At the front of a wheelchair seat, between the rider's knees, two steel plates stick up and hold a link. The rider may not feel a bruise there, so the steel must be covered softly.

Datum is the link's pin; x runs forward along the plates, z square to them and upward. The plates' outer faces are 24 apart, and their tips are round with a 12 mm radius. The M8 screw and its lock nut reach up to 23 to the side and 7.5 from the axis. The link has an eye 22 in diameter and 11.6 wide. It hangs down between the plates and swings forward as the legs rise. The seat cushion begins about 60 behind the pin.

The cover gets wiped down and meets bare skin. It has to come off when the link is adjusted. 3,000 a year.

Someone without feeling needs thickness and no hard edge, and wiping needs a closed surface. Integral-skin foam gives both in one pour, in a two-part mould whose core forms the hollow.

The cap is 79 long, 62 wide and 40 high, with its upper edges rounded to 11 mm, but the upper edge and the corners of its rear end, which faces the cushion, to 4 mm only. It leaves 11 mm of foam above the plates, and 7 mm right at its rear end. With 11 mm there too, the rounding would run down almost to the steel and thin the foam to 0.4 mm. The cap reaches 56 behind the pin; if it ended at 46, the plates would lie bare for about 14 mm up to the cushion. The gap that is left is just under 10 mm wide at the top, too narrow for a knee to reach the steel 11 mm down. The hollow has three parts, all open downward so that core and cap pull straight off:

- a way 24 wide for the two plates, round at the front like their tips;
- a cross room, 48 wide and 17 long, for the screw and nut;
- a slot 12 wide ahead of the pin, in which the link swings forward.

Beside the screw's ends 6 to 7 mm of foam remain, the thinnest place. The cap sits on the plates with a little glue and can be peeled off for adjustment. The sides lean 2 degrees for the mould.

The part in CadQuery (millimetres):

```python
"""Horn pad."""

import cadquery as cq

DRAFT = 2
LINK_SLEEVE = (8.4, 12, 12)
HORN_T = 6
HORN_R = 12
HORN_PAD, HORN_PAD_Z, HORN_PAD_ROOM = [(-56, -31), (23, -31, 14), (23, 31, 14), (-56, 31)], (-17, 23), (8.5, 24)  # a foam cap over the horns; half the width and length of the room for the screw and nut
HORN_PAD_EDGE, HORN_PAD_REAR_EDGE = 11, 4  # a larger rounding at the rear end would thin the foam over the horns


def horn_pad_hollow():
    """The horns, their screw and the link's way, all open downward."""
    (nut_r, nut_y), half, floor = HORN_PAD_ROOM, LINK_SLEEVE[2] / 2 + HORN_T, HORN_PAD_Z[0] - 1
    rear, front = HORN_PAD[0][0] - 2, HORN_PAD[1][0] + 2
    horns = (
        cq.Workplane("XZ")
        .moveTo(rear, floor)
        .lineTo(HORN_R, floor)
        .lineTo(HORN_R, 0)
        .tangentArcPoint((0, HORN_R), relative=False)
        .lineTo(rear, HORN_R)
        .close()
        .extrude(half, both=True)
    )
    screw = (
        cq.Workplane("XZ")
        .moveTo(-nut_r, floor)
        .lineTo(nut_r, floor)
        .lineTo(nut_r, 0)
        .threePointArc((0, nut_r), (-nut_r, 0))
        .close()
        .extrude(nut_y, both=True)
    )
    link = cq.Workplane("XY", origin=(0, 0, floor)).box(
        front, LINK_SLEEVE[2], -floor, centered=(False, True, False)
    )
    return horns.union(screw).union(link)


def make_horn_pad():
    """About the link's upper eye; x runs along the horns."""
    (rear, right), (front, _, r), _, (_, left) = HORN_PAD
    return (
        cq.Workplane("XY", origin=(0, 0, HORN_PAD_Z[0]))
        .moveTo(rear, right)
        .lineTo(front - r, right)
        .tangentArcPoint((front, right + r), relative=False)
        .lineTo(front, left - r)
        .tangentArcPoint((front - r, left), relative=False)
        .lineTo(rear, left)
        .close()
        .extrude(HORN_PAD_Z[1] - HORN_PAD_Z[0], taper=DRAFT)
        .faces(">Z").edges("not <X").fillet(HORN_PAD_EDGE)  # all upper edges but the rear one
        .faces("<X").edges("not <Z").fillet(HORN_PAD_REAR_EDGE)  # round the rear end, but for its foot
        .cut(horn_pad_hollow())
    )


result = make_horn_pad()
```
